The blade is for a two-bladed rotor that works in air and under water. Distances run outward from the rotor axis.

It hangs in a metal fork: 11 mm round outside, slot 6.0 mm wide, floor at 15.6, end at 24.5. A bore of 8 mm runs through the fork along the span, and a screw head in it reaches 15.9. A bolt with a 3 mm plain shank crosses the fork at 21. The blade must be able to swing a few degrees on it, into line with its pull. The next rotor's axis is 237 mm away.

Pitch goes 22° both ways, thrust is needed in both directions, and the same blade serves rotors of either hand. Speed is 8,000 rpm in air, and 11,000 if the governor fails. In water it lifts 5.8 N at 85 mm. Eight are needed a year, with no mould.

Eight blades don't pay for a mould, so they are sintered in PA12, lying flat. The tang is then milled to 5.96 mm for the fork, and its hole reamed to 3.03 mm.

Thrust both ways and either hand ask for a symmetric aerofoil. The chord is 20 mm. Thickness falls from 4.6 mm at 37 to 1.5 mm at the tip, which puts material where bending is greatest: about 9 MPa in water. The trailing edge is 0.8 mm, as thin as I trust sintering.

The tip lies at 112 mm, which leaves about 11 mm between neighbouring rotors.

The blade weighs 4.8 g, with its centre of mass at 56 mm. At 11,000 rpm it pulls 360 N. A round core of 7.2 mm thickens the tang inside the fork's bore, which leaves 360 / (3 x 7.2) = 17 MPa under the bolt.

The tang starts at 16.4, 0.8 mm off the fork's floor, so the blade can swing 9° each way before a corner of the tang touches it.

The model, in CadQuery:

```python
"""Rotor blade. The leading edge is at +y."""

import cadquery as cq

ROTOR_D = 224
GRIP_D = 11
GRIP_END = 24.5
FORK_X = 15.6
FORK_W = 6
BOLT_X = 21
BOLT_HOLE = 3.03
CHORD = 20
TANG_W, TANG_T, TANG_X, TANG_CHAMFER = GRIP_D, FORK_W - 0.04, FORK_X + 0.8, 0.5  # both faces are milled to a push fit in the fork
TANG_CORE_D, CUFF_X, CUFF_END = 7.2, GRIP_END + 1, 37  # the core lies, with room to swing, in the bore that runs through the fork, and the cuff fairs it into the blade
TRAILING_T = 0.8  # a sintered edge is no thinner
BLADE_ROWS = [  # radius, leading edge, chord, thickness: symmetric, for thrust both ways, and as stiff in sintered nylon as a thinner glass-filled one
    (CUFF_X, 4.2, 9.4, 5.4), (31, 5.3, 16, 5), (CUFF_END, 5.9, 19.4, 4.6), (45, 6, CHORD, 4.2), (57, 6, CHORD, 3.6), (70, 6, CHORD, 3),
    (83, 6, CHORD, 2.5), (95, 6, CHORD, 2.1), (103, 5.8, 19.8, 1.9), (108, 4.9, 18.8, 1.7), (ROTOR_D / 2, 2.4, 16, 1.5),
]


def blade_section(x, lead, chord, thick):
    """A four-digit symmetric aerofoil across the span at x, with a blunt trailing edge."""
    half = lambda t: 5 * (thick - 0.3 * TRAILING_T) * (0.2969 * t**0.5 - 0.126 * t - 0.3516 * t**2 + 0.2843 * t**3 - 0.1036 * t**4) + t * TRAILING_T / 2
    steps = [(k / 8) ** 2 for k in range(9)]
    points = [cq.Vector(x, lead - t * chord, half(t)) for t in steps[::-1]] + [cq.Vector(x, lead - t * chord, -half(t)) for t in steps[1:]]
    return cq.Wire.assembleEdges([cq.Edge.makeSpline(points, parameters=list(range(len(points)))), cq.Edge.makeLine(points[-1], points[0])])


core, c = TANG_CORE_D / 2, TANG_CHAMFER
tang = (
    cq.Workplane("XY", origin=(TANG_X, 0, 0))
    .box(CUFF_X - TANG_X, TANG_W, TANG_T, centered=(False, True, True))
    .faces("<X").edges("|Y").chamfer(c)
)
cuff = (
    cq.Workplane("YZ", origin=(CUFF_X, 0, 0))
    .rect(TANG_W, TANG_T)
    .workplane(offset=CUFF_END - CUFF_X)
    .rect(TANG_W / 2, TANG_T / 3)
    .loft()
)
tang_core = (
    cq.Workplane("XY")
    .polyline([(TANG_X, 0), (TANG_X, core - 2 * c), (TANG_X + 2 * c, core), (CUFF_X, core), (CUFF_END, core / 2), (CUFF_END, 0)])
    .close()
    .revolve(360, (0, 0, 0), (1, 0, 0))
)
aerofoil = cq.Workplane(obj=cq.Solid.makeLoft([blade_section(*row) for row in BLADE_ROWS]))
bolt_hole = cq.Workplane("XY", origin=(BOLT_X, 0, 0)).circle(BOLT_HOLE / 2).extrude(TANG_W, both=True)

result = tang.union(cuff).union(tang_core).union(aerofoil).cut(bolt_hole)
```
